- Closes the top of a hollow aluminium fin that carries a boat's sonar up and down. A cable leaves the fin here and enters an energy chain.
- Datum: the lifter's axis; y aft.
- Fin: an extrusion 40 mm wide with a 3.5 mm wall, round at the nose (y -92) and tapered to a rounded tail (y 81).
- Cable: passes at y -34 in a rubber bush that fits an 18 mm hole.
- Chain bracket: 3 mm thick, held by two M4 × 8 screws at x ±9, y -15. Thickened fin wall lies close under these screws.
- Load: the weight of a 0.4 kg chain and the cable's pull.
- Rain, spray and salt.
- 40 a year.

The load is small; the thread and the weld decide this piece. It is a flat plate of 6061-T6, laser cut and tapped, then anodised together with the fin.

I take 6.35 mm plate. The M4 screws go 5 mm into it after passing the bracket, so they get seven turns of thread and end inside the cap. They cannot touch the fin's wall below.

The outline follows the fin's section but lies 1 mm inside it all round. That leaves a small step on the fin's end, where the weld can sit without standing out beyond the flanks. The 18 mm hole for the cable bush is cut in the same pass.

CAD program (build123d, mm):

```python
"""Fin cap."""

from build123d import *

T63 = 6.35
LIFTER_Y = 222
FIN_HALF = 20
FIN_NOSE = -72
FIN_FLAT = 13
FIN_TAIL = 100
FIN_TAIL_R = 5.5
CHAIN_Y = (58, 188)
SIDES = (1, -1)


def pierce(d, points):
    """Round holes in the sketch that is being drawn."""
    with Locations(list(points)):
        Circle(d / 2, mode=Mode.SUBTRACT)


CHAIN_FOOT = [(s * 9, 19) for s in SIDES]


def foil(grow=0, longer=0):
    """The fin's section: round nose, flat flanks, tapered tail."""
    flat = FIN_FLAT + longer
    with BuildSketch() as section:
        with BuildLine():
            ThreePointArc((-FIN_HALF, FIN_NOSE), (0, FIN_NOSE - FIN_HALF), (FIN_HALF, FIN_NOSE))
            Polyline((FIN_HALF, FIN_NOSE), (FIN_HALF, flat), (0, FIN_TAIL + longer), (-FIN_HALF, flat), (-FIN_HALF, FIN_NOSE))
        make_face()
        fillet(section.vertices().group_by(Axis.Y)[-1], FIN_TAIL_R)
        fillet(section.vertices().filter_by_position(Axis.Y, flat - 1, flat + 1), 60)
        if grow:
            offset(amount=grow)
    return section.sketch


with BuildPart() as cap:
    with BuildSketch():
        add(foil(-1))
        pierce(18, [(0, CHAIN_Y[1] - LIFTER_Y)])
        pierce(4, [(x, CHAIN_Y[1] - LIFTER_Y + y) for x, y in CHAIN_FOOT])
    extrude(amount=T63)

result = cap.part
```
